Children lean on the upper side rails of a doll's bed, so each must bear 133.5 N pressed down anywhere along it; there are two to a bed, 20,000 a year. The rail fits between two 19 mm square posts whose faces are 491 mm apart, on their centreline, and at each end a 3.5 mm wood screw comes through the post and reaches 26.5 mm into it. Measured from the screws' axis and the rail's middle, five upright 8 mm spindles stand at 0, 89 and 178 mm to either side, are glued in from below, and end 2 mm short of the axis.

The worst case is 133.5 N at mid-span, right over the middle spindle. Taken alone, the rail sees 133.5 × 491 / 4 = 16,400 N·mm. In a 12 × 24 mm section, less the spindle hole and the rounded corners, that is about 37 MPa, against roughly 100 for beech. The glued spindles pass some of the load down as well.

The spindle holes are 8.1 mm wide, which leaves 0.1 mm for glue, and 10.5 mm deep, so that a spindle never bottoms. They leave 1.95 mm of wood on either side, and less at the mouth, where the rail's edges are rounded, so they are drilled in a jig.

End grain holds screws poorly, hence the long grip: a 2.7 mm pilot, 27 mm deep, at each end. The four long edges are rounded to 3 mm for hands. The rail is sawn from planed strip and whitewashed.

CAD program (CadQuery, mm):

```python
"""Top rail. Along y, with the spindle holes up."""

import cadquery as cq

POST = 19
POST_Y = 255
RAIL_T, RAIL_H, RAIL_R, RAIL_L = 12, 24, 3, 2 * POST_Y - POST
SPINDLES = 5
SPINDLE_PITCH = 89
SPINDLE_HOLE = 8.1
SPINDLE_DEPTH = 10.5
SPINDLE_YS = [(i - (SPINDLES - 1) / 2) * SPINDLE_PITCH for i in range(SPINDLES)]
PILOT_D, PILOT_L = 2.7, 27

rail = cq.Workplane("XY").box(RAIL_T, RAIL_L, RAIL_H).edges("|Y").fillet(RAIL_R)
rail = (
    rail.faces(">Z")
    .workplane(centerOption="CenterOfBoundBox")
    .pushPoints([(0, y) for y in SPINDLE_YS])
    .hole(SPINDLE_HOLE, SPINDLE_DEPTH)
)
for end in ("<Y", ">Y"):
    rail = (
        rail.faces(end)
        .workplane(centerOption="CenterOfBoundBox")
        .hole(PILOT_D, PILOT_L)
    )

result = rail
```
